- Keeps air in and dust out where the rod of an air cylinder leaves its front cover.
- Rod: 15.95 mm, ground stainless steel, sliding 40.5 mm each way at up to 1 m/s.
- Housing, measured inward from the front of the boss: a mouth 18.5 mm across and 1.5 mm long, then a groove 21 mm across and 4.5 mm wide, then an 18.5 mm opening to the bush.
- It goes in through the mouth, and nothing may stand out of it.
- Up to 10 bar from behind, in pulses; dust and oil mist in front; 5 to 60 °C.
- 3,000 a year.

One moulding does both jobs. Toward the pressure it is a U-cup: the lips measure 15.4 and 21.6 mm when free, so they press on the rod and the groove before any air arrives, and pressure spreads them further. It is 4.3 mm long, 0.2 mm less than the groove.

Toward the front the heel carries a nose, 1.4 mm long, that tapers inward to a wiping edge of 15.4 mm. The nose is 18.2 mm across at its front and nearly fills the mouth, so the metal backs it when pressure tries to lift the edge off the rod.

The material is polyurethane of 85 Shore A, which wears well and is soft enough to fold through the mouth. It is injection moulded. A bevel beyond each sealing edge leads the lip in and puts the mould's parting line at the tip, off the sealing edge. The gate sits on the nose's outer rim.

The part in FreeCAD (millimetres):

```python
"""Rod seal. A U-cup with a wiping nose on its heel; the mouth of the boss backs the nose, so that pressure can't lift it off the rod."""

import FreeCAD as App
import Part
from FreeCAD import Vector

MOUTH_D = 18.5
WIPER_SEAT_D = 21
WIPER_L = 4.5
LIP_PRESS, LIP_TIP, LIP_BEVEL, HEEL_PLAY, SEAL_PLAY = 0.3, 0.4, 0.6, 0.15, 0.2
WIPER_NOSE, WIPER_NOSE_D = 1.4, 18.2
ROD_D = 16


def turned(points):
    """Revolves an outline of (diameter, z) points about z."""
    outline = [Vector(d / 2, 0, z) for d, z in points]
    face = Part.Face(Part.makePolygon(outline + outline[:1]))
    return face.revolve(Vector(0, 0, 0), Vector(0, 0, 1), 360)


def cup(inner, outer, groove_w):
    """The outline of a U-cup as moulded: its heel at z = 0, its lips pressing on both diameters.

    Beyond each sealing edge a bevel leads the lip in, and keeps the mould's parting at the tip off the sealed face.
    """
    h, mid, root = groove_w - SEAL_PLAY, (inner + outer) / 2, (outer - inner) / 8
    return [(inner + 2 * HEEL_PLAY, 0), (inner - 2 * LIP_PRESS, h - LIP_BEVEL), (inner, h), (inner + 2 * LIP_TIP, h),
            (mid - root, h / 2), (mid + root, h / 2),
            (outer - 2 * LIP_TIP, h), (outer, h), (outer + 2 * LIP_PRESS, h - LIP_BEVEL), (outer - 2 * HEEL_PLAY, 0)]


seal = turned([*cup(ROD_D, WIPER_SEAT_D, WIPER_L), (MOUTH_D - HEEL_PLAY, 0),
               (WIPER_NOSE_D, -WIPER_NOSE), (ROD_D - 2 * LIP_PRESS, -WIPER_NOSE)])

result = seal
Part.show(result)
```
